The robot's forearm needs its fixed outer piece. It stands on the elbow housing and supports the far end of a turning shaft.

Lengths run from the housing's seat outward. The seat has a 96 mm bore and eight M5 threads on a 110 mm circle. In the bore stands the fixed case of the shaft's reducer, 74 mm across, which ends 2 mm beyond the seat; round it the bore is free for 5 mm of depth. The bearing at the far end is 60 × 78 × 10, with C4 clearance, and lies from 153 to 163. A 70 × 90 × 10 seal in front of it keeps out spatter. The next turning face begins at 175.5. Inside, turning parts need 66 mm of clear diameter.

The shaft is located lengthwise at the elbow, so this bearing must not locate it as well. It loads the end with up to 1 kN sideways. The joint also needs its half of a zero mark for a 3 mm gauge key, in line with one of the screws. The floor of the other half lies 57 mm from the axis. 1,200 a year, kept light.

Strength isn't the problem. The full 1 kN × 0.158 m on the thinnest section, 103 mm outside and 91 inside, makes 158,000 / 41,900 = 4 MPa. Low mass and true alignment of the two ends matter more. So it is A356, gravity die cast round a sand core, treated to T6, with both ends turned.

The tube is 174 mm long with a 6 mm wall at its waist. A 96 mm spigot, 4 mm long, centres it on the housing. The far end swells to a 119 mm collar to hold bearing and seal. The bearing's outer ring is pressed in with 0.5 mm free behind it, so no shoulder loads it, and the bearing's own clearance takes up the tube's growth.

The screw circle lies so close to the wall that the M5 heads would foul it. Eight scallops, 30 mm across, make room for the heads and a ball-end driver. The core is narrower there, which leaves 8.3 mm of wall behind each.

CAD program (build123d, mm):

```python
"""Forearm tube."""

import math
from functools import cache
from typing import NamedTuple
from build123d import *

STOCK = 2.5  # on cast faces that are machined
LEAD = 0.8  # lead-in chamfer of seats and spigots
PLAY = 0.04  # off the diameter of a pilot or a slip fit
MARK = 3  # width of the zero marks, and of the gauge key that is laid into both halves of one
PITCH = {3: 0.5, 4: 0.7, 5: 0.8, 6: 1, 8: 1.25, 10: 1.5, 12: 1.75, 25: 1.5, 32: 1.5}
CLEAR = {3: 3.4, 4: 4.5, 5: 5.5, 6: 6.6, 8: 9, 10: 11, 12: 13.5}
SINK = {3: 6.5, 4: 8, 5: 10, 6: 11, 8: 15, 10: 18, 12: 20}  # counterbores for the heads of socket screws
DRILL_POINT = 140
UP = (Align.CENTER, Align.CENTER, Align.MIN)


def across_z(z, way=1, x=0, y=0):
    return Plane((x, y, z), x_dir=(1, 0, 0), z_dir=(0, 0, way))


def polar(radius, angle):
    return radius * math.cos(math.radians(angle)), radius * math.sin(math.radians(angle))


def ring(diameter, count, start=0):
    return tuple(polar(diameter / 2, start + 360 * k / count) for k in range(count))


class Holes(NamedTuple):
    """Drilled holes that enter at plane and run against its normal."""

    plane: Plane
    spots: list
    d: float
    depth: float
    kind: str = "drilled"  # or tapped, reamed
    through: bool = True
    sink: tuple = (0, 0)  # counterbore: diameter, depth
    fine: float = 0  # the pitch of a fine thread

    @property
    def pitch(self):
        return self.fine or PITCH.get(self.d, 0.5)

    @property
    def drill(self):
        return {"tapped": round(self.d - self.pitch, 2), "reamed": self.d - (0.2 if self.d <= 13 else 0.25)}.get(self.kind, self.d)

    @property
    def drill_depth(self):
        return self.depth if self.through or self.kind == "drilled" else self.depth + 2 * (self.pitch if self.kind == "tapped" else 0.5)

    def cutter(self):
        sink_d, sink_depth = self.sink
        mouth = [(sink_d / 2, 0), (sink_d / 2, -sink_depth), (self.d / 2, -sink_depth)] if sink_d else [(self.d / 2, 0)]
        point = self.drill / 2 / math.tan(math.radians(DRILL_POINT / 2))
        foot = [(0, -self.depth)] if self.through else [(self.drill / 2, -self.depth), (self.drill / 2, -self.drill_depth), (0, -self.drill_depth - point)]
        return turned([(0, 0), *mouth, (self.d / 2, -self.depth), *foot])

    def threads(self):
        """Each hole's thread: its size, its pitch, and where it starts and ends."""
        ends = [[list(self.plane.from_local_coords((x, y, z))) for z in (0, -self.depth)] for x, y in self.spots]
        return [{"male": False, "d": self.d, "pitch": self.pitch, "from": mouth, "to": foot} for mouth, foot in ends]


class Screws(NamedTuple):
    """A set of socket screws that draws grip of metal onto a joint face. Planes look toward the heads."""

    size: int
    length: int
    grip: float
    spots: list

    def seats(self, joint):
        return [joint.location * Pos(x, y, self.grip) for x, y in self.spots]

    def tapped(self, joint, through=0):
        return Holes(joint, self.spots, self.size, through or self.length - self.grip + 2 * PITCH[self.size], "tapped", bool(through))

    def clear(self, joint, sunk=0):
        return Holes(joint.offset(self.grip + sunk), self.spots, CLEAR[self.size], self.grip + sunk, sink=(SINK[self.size], sunk) if sunk else (0, 0))


class Mark(NamedTuple):
    """Half of a joint's zero mark: a groove in plane, along its X from a round end at start out over the edge at edge."""

    plane: Plane
    start: float
    edge: float
    depth: float = 1.5
    spots: list = [(0, 0)]

    @property
    def ends(self):
        return self.edge + math.copysign(MARK, self.edge - self.start), self.start

    def cutter(self):
        with BuildPart() as groove:
            extrude(Pos(0, 0, -self.depth) * stadium(*sorted(self.ends), MARK / 2), amount=self.depth + 1)
        return groove.part


def turned(profile):
    """The solid that a closed (radius, z) profile sweeps about Z."""
    with BuildPart() as solid:
        with BuildSketch(Plane.XZ):
            with BuildLine():
                Polyline(*dict.fromkeys((round(r, 6), round(z, 6)) for r, z in profile), close=True)
            make_face()
        revolve(axis=Axis.Z)
    return solid.part


def broken(corners):
    """A profile from (radius, z) corners; a third number is that corner's chamfer."""
    points = []
    for before, (r, z, *edge), after in zip([corners[-1], *corners], corners, [*corners[1:], corners[0]]):
        for other in (before, after) if edge else ():
            step = edge[0] / math.hypot(other[0] - r, other[1] - z)
            points.append((r + (other[0] - r) * step, z + (other[1] - z) * step))
        if not edge:
            points.append((r, z))
    return points


def machine(*features):
    """Cuts holes, bores and marks into the part that is being built."""
    for feature in features:
        cutter = feature.cutter()
        add([feature.plane.location * Pos(x, y) * cutter for x, y in feature.spots], mode=Mode.SUBTRACT)


def rounded(corners, radius):
    """A polygon with round corners; a third number gives a corner a radius of its own."""
    if sum(a[0] * b[1] - b[0] * a[1] for a, b in zip(corners, [*corners[1:], corners[0]])) < 0:
        corners = corners[::-1]
    with BuildSketch() as outline:
        Polygon(*[corner[:2] for corner in corners], align=None)
        for x, y, *own in corners:
            if own[0] if own else radius:
                fillet(outline.vertices().sort_by_distance((x, y, 0))[0], own[0] if own else radius)
    return outline.sketch


def stadium(x0, x1, radius):
    with BuildSketch() as outline:
        with Locations(((x0 + x1) / 2, 0)):
            SlotCenterToCenter(x1 - x0, 2 * radius)
    return outline.sketch


class Bearing(NamedTuple):
    bore: float
    outer: float
    width: float
    split: float  # diameter at which the rings part
    gap: float  # between the rings
    ball: float = 0
    balls: int = 0
    angular: bool = False  # its outer ring has no shoulder toward +z

    @property
    def press(self):
        return 0.03 if self.bore > 20 else 0.015

    @property
    def journal(self):
        """The radius of a shaft that the inner ring is pressed on; m5 on the small ones."""
        return (self.bore + (self.press if self.bore > 20 else 0.008)) / 2

    @property
    def seat(self):
        """The diameter of a bore that the outer ring is pressed into."""
        return self.outer - self.press


THIN_BEARING = Bearing(60, 78, 10, 69, 2.7, 4.5, 28)
HOLLOW_OD = 95
TUBE_SPIGOT = HOLLOW_OD + 1
TUBE_SCREWS = Screws(5, 16, 8, ring(110, 8))
TUBE_LENGTH, TUBE_D, TUBE_WAIST, TUBE_COLLAR, TUBE_FLANGE, TUBE_WALL = 174, 107, 103, 119, 122, 6
COLLAR_FROM = 146
ROLL_SEAL = (70, 90, 10)
ROLL_BEARING_Z = TUBE_LENGTH - ROLL_SEAL[2] - 1 - THIN_BEARING.width
FLOAT = 0.5  # behind the outer ring, so that no shoulder loads it: the reducer's own bearing locates the shaft, and this one's C4 clearance takes up the tube's growth
TUBE_NOTCH, TUBE_NOTCH_HIGH, TUBE_NOTCH_FLOOR = 30, 31, 50.3  # scallops for the screws, which a ball-end driver reaches 3 degrees off their axes: cutter, top, and distance from the axis
TUBE_HOLES = TUBE_SCREWS.clear(across_z(0))
TUBE_MARK = Mark(Plane((TUBE_COLLAR / 2, 0, 0), x_dir=(0, 0, 1), z_dir=(1, 0, 0)), TUBE_LENGTH - 10, TUBE_LENGTH, 2.5)  # the roll's zero mark crosses the collar's seam
SPIGOT_LONG, TUBE_LIP = 4, THIN_BEARING.outer - 5
ROLL_SEAL_Z = TUBE_LENGTH - ROLL_SEAL[2] - 0.5
TUBE_ENDS = [
    (TUBE_LIP / 2 + 1, -SPIGOT_LONG), (TUBE_SPIGOT / 2 - PLAY / 2, -SPIGOT_LONG, LEAD), (TUBE_SPIGOT / 2 - PLAY / 2, 0), (TUBE_FLANGE / 2 + 1, 0), (TUBE_FLANGE / 2 + 1, TUBE_LENGTH), (ROLL_SEAL[1] / 2, TUBE_LENGTH, LEAD), (ROLL_SEAL[1] / 2, ROLL_SEAL_Z),
    (THIN_BEARING.seat / 2, ROLL_SEAL_Z, 0.4), (THIN_BEARING.seat / 2, ROLL_BEARING_Z - FLOAT), (TUBE_LIP / 2, ROLL_BEARING_Z - FLOAT), (TUBE_LIP / 2, ROLL_BEARING_Z - 9), (TUBE_LIP / 2 + 1, ROLL_BEARING_Z - 9),
]


@cache
def forearm_tube_form():
    with BuildPart() as tube:
        with BuildSketch(Plane.XZ):
            corners = [(0, -SPIGOT_LONG - STOCK), (TUBE_SPIGOT / 2 + STOCK, -SPIGOT_LONG - STOCK), (TUBE_SPIGOT / 2 + STOCK, -STOCK), (TUBE_FLANGE / 2, -STOCK), (TUBE_FLANGE / 2, TUBE_SCREWS.grip + 0.4), (TUBE_D / 2, TUBE_SCREWS.grip + 1.4, 2)]
            add(rounded([*corners, (TUBE_WAIST / 2, COLLAR_FROM - 20, 30), (TUBE_COLLAR / 2, COLLAR_FROM, 6), (TUBE_COLLAR / 2, TUBE_LENGTH + STOCK), (0, TUBE_LENGTH + STOCK)], 0))
        revolve(axis=Axis.Z)
    return tube.part


@cache
def forearm_tube_core(prints=0):
    low, high, lip = -SPIGOT_LONG - STOCK - prints, TUBE_LENGTH + STOCK + prints, TUBE_LIP / 2 - STOCK
    bore = TUBE_WAIST / 2 - TUBE_WALL
    return turned([(0, low), (bore - 3.5, low), (bore - 3.5, TUBE_NOTCH_HIGH), (bore, TUBE_NOTCH_HIGH + 10), (bore, ROLL_BEARING_Z - 14), (lip, ROLL_BEARING_Z - 6), (lip, high), (0, high)])


with BuildPart() as tube:
    add(forearm_tube_form())
    add(forearm_tube_core(), mode=Mode.SUBTRACT)
    add(turned(broken(TUBE_ENDS)), mode=Mode.INTERSECT)
    machine(TUBE_HOLES, TUBE_MARK)
    with Locations((0, 0, TUBE_SCREWS.grip)), PolarLocations(TUBE_NOTCH_FLOOR + TUBE_NOTCH / 2, len(TUBE_SCREWS.spots)):
        Cylinder(TUBE_NOTCH / 2, TUBE_NOTCH_HIGH - TUBE_SCREWS.grip, align=UP, mode=Mode.SUBTRACT)

result = tube.part
```
